Design one layer of a servo motor's rotor core, which is 100 mm long and built from 0.5 mm layers.
- Shaft: 30.05 mm seat, with a raised knurl under the front 20 mm of the core. The knurl drives the core; elsewhere the seat only centres it.
- Magnets: eight arcs round the core, each covering 40° and 3.5 mm thick, bonded to a 60 mm diameter. They need even spacing, and a backstop should the bond weaken. A 0.3 mm stainless steel band round them keeps them from flying outward.
- Three groups of layers are turned 5° from one another, so each group needs its own angular location while it is stacked.
- Peak torque 28.6 N m for the whole core; 3,000 rpm.
- The magnets' flux returns through the layer from pole to pole.
- 1.2 million a year.

The disc is 60 mm across with a 30 mm bore, which leaves 15 mm of iron for the flux to return through. It is stamped in a progressive die from varnished M400-50A, the usual core sheet, and the varnish bonds the stack.

Eight nubs stand 1 mm above the rim. The 5° between two magnets is 2.6 mm at this radius, and the nubs are 2.4 mm wide, so each magnet drops in with about 0.1 mm a side. If a bond gives way, the band keeps the magnet down between its nubs, and the nubs still take the torque: 28.6 N m over 200 layers and eight nubs is about 0.6 N each. At 1 mm high they stay well below the top of the magnets and bridge little flux.

Four 4 mm holes at 22 mm radius take the stacking rods that set each group's angle. They leave 11 mm of iron across the section.

The model, in FreeCAD:

```python
"""Rotor lamination."""

import math

import FreeCAD as App
import Part
from FreeCAD import Vector

CORE_BORE = 30
SHEET_T = 0.5
POLES = 8
CORE_D = 60
NUB_W = 2.4
NUB_H = 1
STACKING_R = 22
STACKING_HOLE = 4

NUB_FILLET = 0.4

core_r = CORE_D / 2
tip = core_r + NUB_H
half_w = NUB_W / 2
root = math.sqrt(core_r**2 - half_w**2)
cx = tip - NUB_FILLET
cy = half_w - NUB_FILLET
d = NUB_FILLET * math.sqrt(0.5)
z_axis = Vector(0, 0, 1)

edges = []
for i in range(POLES):  # nubs that space the magnets and carry their torque
    turn = App.Rotation(z_axis, (i + 0.5) * 360 / POLES)
    to_next = App.Rotation(z_axis, 360 / POLES)
    half_step = App.Rotation(z_axis, 180 / POLES)

    start = Vector(root, -half_w, 0)
    p = [
        turn.multVec(v)
        for v in (
            start,
            Vector(cx, -half_w, 0),
            Vector(cx + d, -cy - d, 0),
            Vector(tip, -cy, 0),
            Vector(tip, cy, 0),
            Vector(cx + d, cy + d, 0),
            Vector(cx, half_w, 0),
            Vector(root, half_w, 0),
            half_step.multVec(Vector(core_r, 0, 0)),
            to_next.multVec(start),
        )
    ]
    edges += [
        Part.LineSegment(p[0], p[1]).toShape(),
        Part.Arc(p[1], p[2], p[3]).toShape(),
        Part.LineSegment(p[3], p[4]).toShape(),
        Part.Arc(p[4], p[5], p[6]).toShape(),
        Part.LineSegment(p[6], p[7]).toShape(),
        Part.Arc(p[7], p[8], p[9]).toShape(),
    ]

flat = Part.Face(Part.Wire(edges))
sheet = flat.extrude(Vector(0, 0, SHEET_T))

holes = [Part.makeCylinder(CORE_BORE / 2, SHEET_T + 2, Vector(0, 0, -1))]
for i in range(4):
    a = math.radians(i * 90)
    pos = Vector(STACKING_R * math.cos(a), STACKING_R * math.sin(a), -1)
    holes.append(Part.makeCylinder(STACKING_HOLE / 2, SHEET_T + 2, pos))
sheet = sheet.cut(holes)

result = sheet
Part.show(result)
```
